A motor shaft drives two orbiting reducer discs, half a turn apart and each 1.0 mm off the axis. Heights are from its tail, in mm.

- Tail bearing: bore 15, from 3.9 to 8.9.
- Angle-sensor hub and rotor: bore 17, from 12.9 to 24.7. The rotor is held by six M3 screws on a 25 circle and seats at 24.7.
- Main bearing: bore 35, from 27.5 to 32.5. Ahead of it is a fixed ring, bore 38.3.
- Discs: 4 thick, from 37.7 and 42.75, bore 23, on rollers that run directly on the shaft at 18 diameter. The rear disc needs guiding from behind. Output pins leave a free circle of 27.4.
- Nose: a loose collar from 46.8, then a bearing of bore 15, from 49.8.
- Front disc pushes with 2.1 kN at peak. 2,400 rpm, 3.4 N m.
- Keep it light. Greased; 200 a year.

Rollers running straight on the shaft need a hard surface, while the M3 threads should stay tough. 16MnCr5 gives both: only the eccentrics are case-hardened, and all journals are then ground. The shaft is turned from both ends and on both throws, so the eccentrics are one piece with it.

The eccentrics are 17.99 mm across. A 10 mm bore right through saves 78.5 × 54.3 × 0.00785 = 33 g and still leaves 3.0 mm at their thin side.

The 35 mm journal does two jobs: it carries the main bearing, and its rear end takes the rotor's screws. A 37 mm collar ahead of it stops the bearing and clears the fixed ring by 0.65 mm. Next, a 24.5 mm shoulder, centred on the rear eccentric, guides the rear disc. It reaches 13.25 mm from the axis, inside the pins' 13.7.

The model, in CadQuery:

```python
"""Eccentric shaft."""

from math import cos, hypot, radians, sin, tan
import cadquery as cq

SLIP = 0.02  # on the diameter, where a part slides home
TIGHT = 0.01  # on the diameter, at a pressed bearing ring
LEAD_IN = 0.3
M1_6, M2_5, M3, M4 = 1.6, 2.5, 3, 4
CORE = {M1_6: 1.25, M2_5: 2.05, M3: 2.5, M4: 3.3}
DRILL_POINT = 140
MAIN_D = 35
END_D = 15
ECC_D = 18
ECC_PLAY = 0.01  # on the diameter
MAIN_JOURNAL = MAIN_D + TIGHT
ECC_JOURNAL = ECC_D - ECC_PLAY
TAIL_D = END_D + TIGHT
NOSE_D = END_D - SLIP
THROW = 1  # 1.2 would leave the discs less than 1 of web beside the pin holes
DISC_T = 4
DISC_FLOAT = 0.05
DISC_GAP = 1
THROUGH_BORE = 10
TAIL_TOP, STEM_D, STEM_TOP = 8.9, 17, 24.7
JOURNAL_TOP, JOURNAL_CHAMFER = 32.5, 1
SHAFT_COLLAR_D, SHAFT_COLLAR_TOP = 37, 33.7
ECC_SHOULDER_D, ECC_SHOULDER_TOP = 24.5, 37.7
REAR_ECC_TOP = ECC_SHOULDER_TOP + DISC_T + DISC_FLOAT
FRONT_ECC_TOP = REAR_ECC_TOP + DISC_GAP + DISC_T + DISC_FLOAT
SHAFT_L = 54.3
STEM_JOURNAL = STEM_D - SLIP
SPOKES = 6
ROTOR_PCD = 25
ROTOR_THREAD = 5.5
ROTOR_DEPTH = 6.5


def polar(r, angle):
    return r * cos(radians(angle)), r * sin(radians(angle))


def circle_of(pcd, count, start=0):
    return [polar(pcd / 2, start + 360 * k / count) for k in range(count)]


ROTOR_HOLES = circle_of(ROTOR_PCD, SPOKES)


def turned(points, centre=(0, 0)):
    """Revolves (diameter, z) or (diameter, z, chamfer) corners about an upright axis."""
    return (
        cq.Workplane("XZ", origin=(*centre, 0))
        .polyline([(d / 2, z) for d, z in chamfered(points)])
        .close()
        .revolve(360, (0, 0, 0), (0, 1, 0))
    )


def chamfered(points):
    """The same corners, each chamfer written out as two."""
    out = []
    for k, (d, z, *size) in enumerate(points):
        if not size:
            out.append((d, z))
            continue
        for other in (points[k - 1], points[(k + 1) % len(points)]):
            step = size[0] / hypot((other[0] - d) / 2, other[1] - z)
            out.append((d + (other[0] - d) * step, z + (other[1] - z) * step))
    return out


def blind_hole(d, depth, core, core_depth, mouth=0.2, point=DRILL_POINT):
    """What a tapped or reamed hole takes away, from z = 0 down."""
    tip = core_depth + core / 2 / tan(radians(point / 2))
    return turned([(0, 0), (d + 2 * mouth, 0), (d, -mouth), (d, -depth), (core, -depth), (core, -core_depth), (0, -round(tip, 3))])


def tapped(size, thread, depth, **words):
    return blind_hole(size, thread, CORE[size], depth, **words)


def from_rear(hole, places, z):
    upward = hole.rotate((0, 0, 0), (1, 0, 0), 180).val()
    return (
        cq.Workplane("XY", origin=(0, 0, z))
        .pushPoints(places)
        .eachpoint(lambda loc: upward.moved(loc), useLocalCoordinates=True)
    )


main = turned([(0, 0), (TAIL_D, 0, 0.5), (TAIL_D, TAIL_TOP), (STEM_JOURNAL, TAIL_TOP, 0.2), (STEM_JOURNAL, STEM_TOP),
               (MAIN_JOURNAL, STEM_TOP, JOURNAL_CHAMFER), (MAIN_JOURNAL, JOURNAL_TOP),
               (SHAFT_COLLAR_D, JOURNAL_TOP), (SHAFT_COLLAR_D, SHAFT_COLLAR_TOP, LEAD_IN), (NOSE_D, SHAFT_COLLAR_TOP), (NOSE_D, SHAFT_L, LEAD_IN), (0, SHAFT_L)])
rear_ecc = turned([(0, SHAFT_COLLAR_TOP), (ECC_SHOULDER_D, SHAFT_COLLAR_TOP), (ECC_SHOULDER_D, ECC_SHOULDER_TOP), (ECC_JOURNAL, ECC_SHOULDER_TOP),
                   (ECC_JOURNAL, REAR_ECC_TOP), (0, REAR_ECC_TOP)], centre=(0, THROW))
front_ecc = turned([(0, REAR_ECC_TOP), (ECC_JOURNAL, REAR_ECC_TOP), (ECC_JOURNAL, FRONT_ECC_TOP, LEAD_IN), (0, FRONT_ECC_TOP)], centre=(0, -THROW))
bore = turned([(0, 0), (THROUGH_BORE + 2 * LEAD_IN, 0), (THROUGH_BORE, LEAD_IN), (THROUGH_BORE, SHAFT_L - LEAD_IN), (THROUGH_BORE + 2 * LEAD_IN, SHAFT_L), (0, SHAFT_L)])

shaft = (
    main.union(rear_ecc)
    .union(front_ecc)
    .cut(bore)
    .cut(from_rear(tapped(M3, ROTOR_THREAD, ROTOR_DEPTH, point=118), ROTOR_HOLES, STEM_TOP))
)

result = shaft
```
